This is the sliding half of a lower leg, from the ankle up into the shank tube. Zero is the ankle pin's axis, up positive.

**Ankle.** An 8 mm pin, tight in your part, turns in a bush in each cheek of a fork 13 mm wide. The bushes' inner ends stand 12 mm apart, and your part runs between them; they take the side thrust. The foot swings 20 degrees each way. At both ends the fork's sloping roof should meet a shoulder at +12 mm. A spring seat presses from the front at -16 mm, 9 mm ahead of the axis.

**Knee end.** The knee is 270 to 370 mm above the pin, as set. Measured down from the knee: a 20.06 mm guide bore from 165 to 235; a 5 mm key behind, from 189 to 221, its face 7.2 mm from the axis; a 4 mm lever tip in front at 213, reaching to 8 mm from the axis; and a nut M20 x 1.5 from 225 to 250.

A child of 392 N stands 69 mm to one side. Staff must be able to read the setting. 200 a year.

The side load makes 27 N m at the ankle, where the fork leaves little room, so I choose 7075-T6. The tongue is 11.8 mm thick. Beside the pin hole about 173 mm³ is left, which gives 156 MPa, under a third of yield.

The rod is turned, then milled. A 24 mm collar from +12 to +20 mm has two jobs: its lower face is the ankle's stop, and its upper face meets the nut at the shortest setting. Above it the rod is 20 mm, threaded, and ends at +216 mm. At the longest setting it still fills the whole guide bore.

The rear keyway is 3 mm deep and open at the top, so the rod slides up over the key. The front one is 2 mm deep and closed. Its upper end meets the lever's tip at 370 mm, so the leg can't be pulled apart. Ten dots on its floor, 10 mm apart, show the length.

The part in build123d (millimetres):

```python
"""Shank rod."""

import math
from collections import namedtuple
from build123d import *

PIN_PRESS = 0.02  # a hole is reamed this much under its m6 dowel pin
EDGE = 0.5  # lead-in on bores, spigots and shaft ends
Turned = namedtuple("Turned", "outside bore grooves", defaults=((), ()))


def grid(us, vs):
    return [(u, v) for u in us for v in vs]


SHANK = 300
SHANK_RANGE = (-30, 70)
LINER_D = 27
SPIGOT_L = 10
NUT_D = 38
KEYWAY_DEEP, DOG_D = 2, 4
MARK_D = 2
MARK_DEEP = 0.5
MARK_PITCH = 10
KEY = 5
KEY_L = 32
KEY_DEEP = 3
SHANK_KEY_Z = -205
SHANK_NUT = Turned((-25, (NUT_D, 0)), (-25, (20, -SPIGOT_L - 0.05), (LINER_D + 0.05, 0)))
SHANK_NUT_Z = -225
SHANK_LEVER_Z = -213
SHANK_ROD = Turned((-17, (18, 12), (24, 20), (20, 216)), (), [(17.8, 20, 24)])  # z from the ankle pin
SHANK_KEYWAY = (SHANK_ROD.grooves[0][2] + 2, SHANK + SHANK_LEVER_Z + SHANK_RANGE[1] + DOG_D / 2)
SHANK_REAR_KEYWAY = (SHANK + SHANK_KEY_Z + SHANK_RANGE[0] - KEY_L / 2 - 4, SHANK_ROD.outside[-1][1] + KEY)
SHANK_MARKS = [SHANK + SHANK_NUT_Z + SHANK_NUT.outside[0] + length for length in range(SHANK_RANGE[0] + MARK_PITCH, SHANK_RANGE[1] + 1, MARK_PITCH)]
TONGUE_T = 11.8
ANKLE_PIN_D = 8
PLANES = {"X": (Plane.YZ, 1), "Y": (Plane.XZ, -1), "Z": (Plane.XY, 1)}  # sketched in (y, z), (x, z) and (x, y)
CUT = Mode.SUBTRACT


def outline(corners):
    """A closed sketch through corners (u, v) or (u, v, radius)."""
    spots, turns = [Vector(*c[:2]) for c in corners], []
    for k, (spot, corner) in enumerate(zip(spots, corners)):
        back, on = (spots[k - 1] - spot).normalized(), (spots[(k + 1) % len(spots)] - spot).normalized()
        radius, half = corner[2] if len(corner) > 2 else 0, math.radians(back.get_angle(on)) / 2
        reach = radius / math.tan(half)
        turns.append((spot + back * reach, spot + (back + on).normalized() * (radius / math.sin(half) - radius), spot + on * reach) if radius else (spot, spot))
    with BuildSketch() as sketch:
        with BuildLine():
            for before, turn in zip(turns[-1:] + turns, turns):
                if (turn[0] - before[-1]).length > 1e-6:
                    Line(before[-1], turn[0])
                if len(turn) == 3:
                    ThreePointArc(*turn)
        make_face()
    return sketch.sketch


def rectangle(u0, u1, v0, v1, radius=0):
    return outline([(u0, v0, radius), (u1, v0, radius), (u1, v1, radius), (u0, v1, radius)])


def oval(wide, high, at=(0, 0)):
    return rectangle(at[0] - wide / 2, at[0] + wide / 2, at[1] - high / 2, at[1] + high / 2, min(wide, high) / 2)


def discs(diameter, spots=((0, 0),)):
    with BuildSketch() as sketch:
        with Locations(*spots):
            Circle(diameter / 2)
    return sketch.sketch


def pad(sketch, axis, start, end, mode=Mode.ADD):
    """Extrudes a sketch along an axis, between two coordinates."""
    plane, sign = PLANES[axis]
    extrude(plane.offset(sign * min(start, end)) * sketch, amount=abs(end - start), dir=plane.z_dir * sign, mode=mode)


def holes(diameter, spots, axis, start, end):
    pad(discs(diameter, spots), axis, start, end, CUT)


def stepped(steps, inside=False, open_end=True):
    """The (r, z) corners of a turned face, with a lead-in on each outer corner."""
    z, radii, corners = steps[0], [d / 2 for d, _ in steps[1:]], []
    way, beyond = (-1, 1000) if inside else (1, 0)
    for k, (diameter, end) in enumerate(steps[1:]):
        r, before, after = diameter / 2, radii[k - 1] if k else beyond, radii[k + 1] if k + 1 < len(radii) else beyond * open_end
        first, last = (min(EDGE, (r - other) * way / 2.5, (end - z) / 3) for other in (before, after))
        corners += [(r - way * first, z), (r, z + first)] if first > 0.1 else [(r, z)]
        corners += [(r, end - last), (r - way * last, end)] if last > 0.1 else [(r, end)]
        z = end
    return corners


def spin(corners, mode=Mode.ADD):
    """Revolves the (r, z) corners of a closed profile about z."""
    revolve(Plane.XZ * outline(corners), Axis.Z, mode=mode)


def turn(piece):
    outside = stepped(piece.outside)
    spin([(0, outside[0][1]), *outside, (0, outside[-1][1])])
    if piece.bore:
        bore = stepped(piece.bore, True, piece.bore[-1][1] == piece.outside[-1][1])
        spin([(0, bore[0][1]), *bore, (0, bore[-1][1])], CUT)
    for diameter, start, end in piece.grooves:
        spin([(diameter / 2, start), (100, start), (100, end), (diameter / 2, end)], CUT)


ORIGIN = [(0, 0)]


def keyway(span, wide, floor, way):
    pad(oval(wide, span[1] - span[0], (0, sum(span) / 2)), "Y", way * floor, way * 20, CUT)


def marks(levels, face, way):
    holes(MARK_D, grid([0], levels), "Y", way * (face - MARK_DEEP), way * 20)


r = SHANK_ROD.outside[-1][0] / 2
with BuildPart() as part:
    turn(SHANK_ROD)
    for way in (1, -1):
        pad(rectangle(-20, 20, SHANK_ROD.outside[0], SHANK_ROD.outside[1][1]), "X", way * TONGUE_T / 2, way * 20, CUT)
    holes(ANKLE_PIN_D - PIN_PRESS, ORIGIN, "X", -TONGUE_T, TONGUE_T)
    keyway(SHANK_KEYWAY, KEY + 0.05, r - KEYWAY_DEEP, -1)
    marks(SHANK_MARKS, r - KEYWAY_DEEP, -1)
    keyway(SHANK_REAR_KEYWAY, KEY + 0.05, r - KEY_DEEP, 1)

result = part.part
```
